- Job: magnetise one tooth of a motor's stator. 12,000 a year. The shop has no winding machine.
- Datum: motor axis, and the stack's end face nearest the mounting as z = 0.
- Tooth: 4 mm wide and 20 mm long, with 0.25 mm of resin all round. Free from radius 28.5 to the shoe at 38.6 mm.
- Teeth stand 15° apart, and the neighbours carry coils too. The slot mouth is 1.8 mm wide.
- End room: z = -6.5 to z = 26 mm.
- Both wire ends must come out at negative z, to join the next coils.
- Circuit: four coils in series per path, two paths per phase, delta. The motor should give 0.053 V s/rad with 14 pole pairs, 0.12 mWb a pole and a winding factor of 0.93.
- Current: 13 A rms sustained, 31 A for seconds, at up to 1,870 Hz.

The voltage needs 0.053/(14 × 0.93 × 0.00012) = 34 turns a phase, or 8.5 a coil. I take nine, which give 0.056 V s/rad, 6% too much. Eight would give 0.050, as far below. To meet 0.053, two of the four coils in each path must have eight turns and two nine, like this one, which makes the 34.

The conductor is seven enamelled copper strands of 0.45 mm, with the section of a 1.2 mm wire. They pass the slot mouth, bend easily round the tooth, and lose less at 1,870 Hz than one thick wire. At 13 A they carry 12 A/mm².

Seven turns lie against the tooth at a 1.25 mm pitch, from radius 30.2 to 37.7 mm, which nearly fills its length. The other two lie over them at the outer end, where the slot is widest. There the 1.2 mm wire of the model just clears the middle of the slot. The real strands are about 0.5 mm thick in their enamel, and seven in a round bundle measure 1.5 mm, too much for this pitch. So they must go in untwisted and be pressed down, to settle between those of the next turn. The 49 strands of the seven turns lie in three layers of up to 17, 8.8 mm long and 1.4 mm deep, and the other 14 spread over them. A coil's 63 strands then take 12.4 mm² of its 21 mm² half of the slot, or 59%, which is tight but can be wound by hand, and the neighbour fits.

The turn that climbs into the second layer stands 1 mm further out, to pass over the end turns below it. The end turns reach z = 25 and -5.3 mm in the model. Where the strands stay in a round bundle they reach about 25.6 and -5.8 mm, still inside the end room. Start and finish both end at z = -2.4 mm.

The model, in build123d:

```python
"""Coil."""

import math
from build123d import *

SHEETS = 100
SHEET_T = 0.2  # thin, for the iron runs at up to 1,870 Hz
TOOTH_W = 4
SHOE_R = 38.6
COAT_T = 0.25
WIRE_D = 1.2  # one wire with the copper section of the seven strands
WIRE_PITCH = 1.25
INNER_TURNS = 7  # two more lie over them
CROSSOVER = 1  # the turn up into the second layer stands this much further out
TAIL_L = 2.4
STACK_H = SHEETS * SHEET_T


def coil_runs():
    """Where the wire runs along its tooth, in the order of winding: (radius, to the side)."""
    last, near = SHOE_R - COAT_T - WIRE_PITCH / 2, TOOTH_W / 2 + COAT_T + WIRE_D / 2
    far, nested = near + WIRE_PITCH, near + WIRE_PITCH * math.cos(math.radians(30))
    inner = [(last - k * WIRE_PITCH, side * near) for k in reversed(range(INNER_TURNS)) for side in (1, -1)]
    return inner + [(last, far), (last - WIRE_PITCH, -far), (last - WIRE_PITCH, far), (last - 2.5 * WIRE_PITCH, -nested)]


def coil_levels():
    """Where each run begins and ends along the stack: the start tail, the end turns and the finish tail."""
    turns = [-COAT_T if k % 2 else STACK_H + COAT_T for k in range(len(coil_runs()) - 1)]
    turns[2 * INNER_TURNS - 1] -= CROSSOVER
    return [-TAIL_L, *turns, -TAIL_L]


runs, levels = coil_runs(), coil_levels()
with BuildPart() as coil:
    with BuildLine() as wire:
        for k, run in enumerate(runs):
            straight = Line((*run, levels[k]), (*run, levels[k + 1]))
            if k + 1 < len(runs):
                TangentArc(straight @ 1, (*runs[k + 1], levels[k + 1]), tangent=straight % 1)
    with BuildSketch(Plane((*runs[0], levels[0]))):
        Circle(WIRE_D / 2)
    sweep(path=wire.wire())

result = coil.part
```
